Design the journal on which the tow link of an underwater vehicle swings.

- The link has two cheeks of 6.35 mm plate, one on each side of a fixed 12.7 mm plate.
- At their other end a second such screw clamps the cheeks on the tow rope's thimble, a 26 mm sleeve that is cut to the journal's length.
- Two polymer bushes in the fixed plate, each 6 mm long with a 16 mm bore, carry the journal. Of each bush 5 mm sits in the plate; the rest is a 1 mm flange, 24 mm across, on the plate's face.
- A shoulder screw passes through cheeks and journal: 12 mm diameter, 40 mm shoulder, then an M10 thread. Its nut must clamp the cheeks on the journal, never on the bushes, and the shoulder must still reach well into the far cheek.
- Spacer discs, recessed over the bushes' flanges, fill the space between plate and cheeks, with a 0.5 mm shim between each disc and the plate. They need at least 7 mm a side, with 0.3 mm of play in all.
- Load: 2,450 N across the axis, with slow swinging through 165 degrees.
- Seawater is the only lubricant.
- Yearly need: 4.

Length is the real choice, since it sets the gap between the cheeks, and the thimble's length with it. At 28.5 mm, cheeks and sleeve stack to 41.2 mm. The 40 mm shoulder therefore ends 1.2 mm short of the far cheek's outer face, so the nut clamps metal on metal, and 5.15 mm of shoulder still sits in that cheek. Beside the plate there remain (28.5 − 12.7 − 0.3) / 2 = 7.75 mm a side, of which the shim takes 0.5 mm and leaves 7.25 mm for the disc.

The sleeve is bored from ground 316 bar of 15.875 mm. The bar's own skin runs in the 16 mm bushes with 0.125 mm of clearance, so the outside needs no finishing cut. Bush pressure, on the 5 mm of each bush that the plate backs, is 2,450 / (2 × 5 × 15.875) = 15.4 MPa.

A 12.1 mm bore passes the screw and leaves a 1.9 mm wall. The outside edge is broken at both ends, so the sleeve enters without cutting the polymer, and the bore has a lead-in at one end for the screw.

The model, in FreeCAD:

```python
"""Pivot sleeve."""

import FreeCAD as App
import Part
from FreeCAD import Vector

LEAD_IN = 0.5
CHEEK_GAP = 28.5
CHEEK_HOLE = 12.1
PIVOT_D = 15.875


def half_section(*runs):
    """The section of a round piece, from runs of (diameter, z)."""
    points = [Vector(d / 2, 0, z) for run in runs for d, z in run]
    return Part.Face(Part.makePolygon(points + points[:1]))


def sleeve(bore, outside, length):
    """Outside and inside of a turned sleeve with broken edges."""
    c = LEAD_IN
    return [(outside - 2 * c, 0), (outside, c), (outside, length - c), (outside - 2 * c, length)], [(bore + 2 * c, length), (bore, length - c), (bore, 0)]


PIVOT_SLEEVE = sleeve(CHEEK_HOLE, PIVOT_D, CHEEK_GAP)

pivot = half_section(*PIVOT_SLEEVE).revolve(Vector(0, 0, 0), Vector(0, 0, 1), 360)

result = pivot
Part.show(result)
```
